An optical encoder needs a frame that holds its lamp and its board to a turning glass disc, on a motor bracket that runs at about 90 °C. Heights count from the bracket's rear face, angles from the cable side: the bracket has a centring hole of 24 mm, 2 mm deep, and M3 threads at radius 21, 120° and 300°; the hub is 15 mm across from 0.5 to 11.5 mm and 19 mm above that, with two M3 set screws at 6 mm height, 50° and 140°, that need a key, and the disc is 30 mm across from 13 to 14 mm. The board lies at 15.9 mm, with 2.2 × 9.5 tapping screws at radius 18.5 (90°, 210°, 330°) and 1.55 mm locating holes at radius 16.8 (15°, 160°), a 3 mm lamp with a 3.8 mm foot stands at 7 mm height, radius 12.5, 180°, and service must be able to pull disc and hub off with the frame. Yearly need: 50,000.

Heat and position decide the material: PPS-GF40 stays stiff and stable at 90 °C and moulds all the seats in one shot.

- The pilot is 23.7 mm, loose in the 24 mm hole. Six small ribs on it reach 24.08 mm and are crushed by 0.04 mm each, which centres the frame without play.
- The cup's wall is about 1.8 mm thick and leaves 1 mm round the disc.
- Three posts in the wall take the board's screws. Two 1.5 mm pegs locate the board, so the screws only hold it down.
- The lamp sits in a 3.9 mm bore in a post 10 mm high, with a slot outward for its leads.
- Two gaps, 5 mm wide, let the key reach the set screws.
- Two ribs end 0.5 mm under the hub's wide seat. They clear it in use, and lift the hub when the frame is pulled off.
- Two ears, 6 mm wide, take the bolts.

The model, in CadQuery:

```python
"""Encoder frame."""

import math
import cadquery as cq

DRAFT = 1  # degrees, on ears, lamp post, lifting ribs and gaps; the cup's walls have CUP_DRAFT
M3_CLEAR = 3.4
TAPPING_PILOT = 1.9
TAPPING_PILOT_L = 9.5
KEY_ANGLE = -40
BOSS_Z = 91.5
BOSS_HOLE = 24
BOSS_SCREW_R = 21
BOLT_ANGLES = (120, 300)
TRACK_R, LAMP_ANGLE = 12.5, 180
DISC_T = 1
DISC_Z = 104.5
DISC_SEAT_T = 1.5
SET_SCREW_ANGLES = (KEY_ANGLE + 90, KEY_ANGLE + 180)
CUP_D, CUP_WALL, CUP_FLOOR, CUP_HOLE, CUP_PILOT_H, CUP_PILOT_EDGE, CUP_PLAY = 35.6, 1.8, 2, 16, 1.8, 0.3, 0.3
CRUSH_RIBS, CRUSH_R, CRUSH = 6, 0.5, 0.04  # ribs on the pilot, which centre the frame without play
CUP_GAP_W, CUP_GAP_H, CUP_DRAFT, EAR_W = 5, 3, 0.75, 6
LEDGE_ANGLES, LEDGE_GAP = (90, 270), 0.5  # ribs under the hub's seat, which lift the hub when the encoder is pulled off
BOARD_PEG_R = 16.8
BOARD_PEG_D = 1.5
BOARD_PEG_H = 1.5
BOARD_PEG_ANGLES = (15, 160)
POST_R, POST_D, POST_ANGLES = 18.5, 5.4, (90, 210, 330)
LAMP_Z = 98.5
LAMP_SEAT_D = 3.9
LAMP_POST_D = 7
LAMP_POST_H = 10
LAMP_SLOT_W = 3.2
DETECTOR_T = 0.9
MASK_T = 0.5
READING_GAP = 0.5
BOARD_Z = DISC_Z + DISC_T + READING_GAP + MASK_T + DETECTOR_T


def polar(radius, degrees, across=0):
    """The point at a radius and an angle, moved across by so much."""
    c, s = math.cos(math.radians(degrees)), math.sin(math.radians(degrees))
    return (radius * c - across * s, radius * s + across * c)


CUP_BOLTS = [polar(BOSS_SCREW_R, a) for a in BOLT_ANGLES]
POSTS = [polar(POST_R, a) for a in POST_ANGLES]
BOARD_PEGS = [polar(BOARD_PEG_R, a) for a in BOARD_PEG_ANGLES]


def turned(piece, angle):
    """A piece turned about the frame's axis."""
    return piece.rotate((0, 0, 0), (0, 0, 1), angle)


high, lamp, tip = BOARD_Z - BOSS_Z, polar(TRACK_R, LAMP_ANGLE), CUP_PILOT_EDGE - CUP_PILOT_H
rib = (
    cq.Workplane("XZ")
    .polyline([(0, tip), (CRUSH_R / 2, tip), (CRUSH_R, tip + CUP_PILOT_EDGE), (CRUSH_R, 0), (0, 0)])
    .close()
    .revolve(360, (0, 0, 0), (0, 1, 0))
    .val()
)

# the cup with its posts, and the ears
outline = cq.Sketch().circle(CUP_D / 2).push(POSTS).circle(POST_D / 2).reset().clean()
frame = cq.Workplane("XY").placeSketch(outline).extrude(high, taper=CUP_DRAFT)
ears = (
    cq.Workplane("XY")
    .slot2D(2 * BOSS_SCREW_R + EAR_W, EAR_W, BOLT_ANGLES[0])
    .extrude(CUP_FLOOR, taper=DRAFT)
)
frame = frame.union(ears)

inside_r, inside_h = CUP_D / 2 - CUP_WALL, high - CUP_FLOOR
inside = cq.Solid.makeCone(
    inside_r - inside_h * math.tan(math.radians(CUP_DRAFT)), inside_r, inside_h, cq.Vector(0, 0, CUP_FLOOR)
)
frame = frame.cut(cq.Workplane(obj=inside))

lamp_post = (
    cq.Workplane("XY", origin=(0, 0, CUP_FLOOR))
    .moveTo(TRACK_R, -LAMP_POST_D / 2)
    .lineTo(CUP_D / 2 - 1, -LAMP_POST_D / 2)
    .lineTo(CUP_D / 2 - 1, LAMP_POST_D / 2)
    .lineTo(TRACK_R, LAMP_POST_D / 2)
    .threePointArc((TRACK_R - LAMP_POST_D / 2, 0), (TRACK_R, -LAMP_POST_D / 2))
    .close()
    .extrude(LAMP_POST_H - CUP_FLOOR, taper=DRAFT)
)
frame = frame.union(turned(lamp_post, LAMP_ANGLE))

ledge_l = (CUP_D - CUP_HOLE) / 2 - 1
ledge = (
    cq.Workplane("XY", origin=(CUP_HOLE / 2 + 0.1 + ledge_l / 2, 0, CUP_FLOOR))
    .rect(ledge_l, CUP_WALL)
    .extrude(DISC_Z - DISC_SEAT_T - LEDGE_GAP - BOSS_Z - CUP_FLOOR, taper=DRAFT)
)
for angle in LEDGE_ANGLES:
    frame = frame.union(turned(ledge, angle))

frame = frame.cut(
    cq.Workplane("XY", origin=(*lamp, LAMP_Z - BOSS_Z)).circle(LAMP_SEAT_D / 2).extrude(high)
)

# gaps in the wall: two for the set screws' key, and one for the lamp's leads
spread = 2 * high * math.tan(math.radians(DRAFT))
for angle, start, wide, floor in [(a, TRACK_R, CUP_GAP_W, CUP_GAP_H) for a in SET_SCREW_ANGLES] + [
    (LAMP_ANGLE, TRACK_R - 0.6, LAMP_SLOT_W, CUP_FLOOR + 0.5)
]:
    gap = (
        cq.Workplane("XY", origin=(start + CUP_D / 4, 0, floor))
        .rect(CUP_D / 2, wide)
        .workplane(offset=high)
        .rect(CUP_D / 2 + spread, wide + spread)
        .loft()
    )
    frame = frame.cut(turned(gap, angle))

# the pilot and its crush ribs
pilot = (
    cq.Workplane("XY")
    .circle((BOSS_HOLE - CUP_PLAY) / 2)
    .extrude(-CUP_PILOT_H)
    .edges("<Z")
    .chamfer(CUP_PILOT_EDGE)
)
ribs = (
    cq.Workplane("XY")
    .polarArray(BOSS_HOLE / 2 + CRUSH - CRUSH_R, 0, 360, CRUSH_RIBS)
    .eachpoint(lambda loc: rib.moved(loc), True)
)
frame = frame.union(pilot).union(ribs)

pegs = (
    cq.Workplane("XY", origin=(0, 0, high))
    .pushPoints(BOARD_PEGS)
    .circle(BOARD_PEG_D / 2)
    .extrude(BOARD_PEG_H)
    .edges(">Z")
    .chamfer(0.3)
)
frame = frame.union(pegs)

# the holes: for the hub, the bolts and the board's screws
hub_hole = cq.Solid.makeCone(
    BOSS_HOLE / 2 - CUP_WALL, CUP_HOLE / 2, CUP_FLOOR + CUP_PILOT_H, cq.Vector(0, 0, -CUP_PILOT_H)
)
bolt_holes = (
    cq.Workplane("XY", origin=(0, 0, -high))
    .pushPoints(CUP_BOLTS)
    .circle(M3_CLEAR / 2)
    .extrude(3 * high)
)
screw_hole = cq.Solid.makeCone(TAPPING_PILOT / 2 - 0.04, TAPPING_PILOT / 2 + 0.04, TAPPING_PILOT_L)
screw_holes = (
    cq.Workplane("XY", origin=(0, 0, high - TAPPING_PILOT_L))
    .pushPoints(POSTS)
    .eachpoint(lambda loc: screw_hole.moved(loc), True)
)
frame = frame.cut(cq.Workplane(obj=hub_hole)).cut(bolt_holes).cut(screw_holes)

result = frame
```
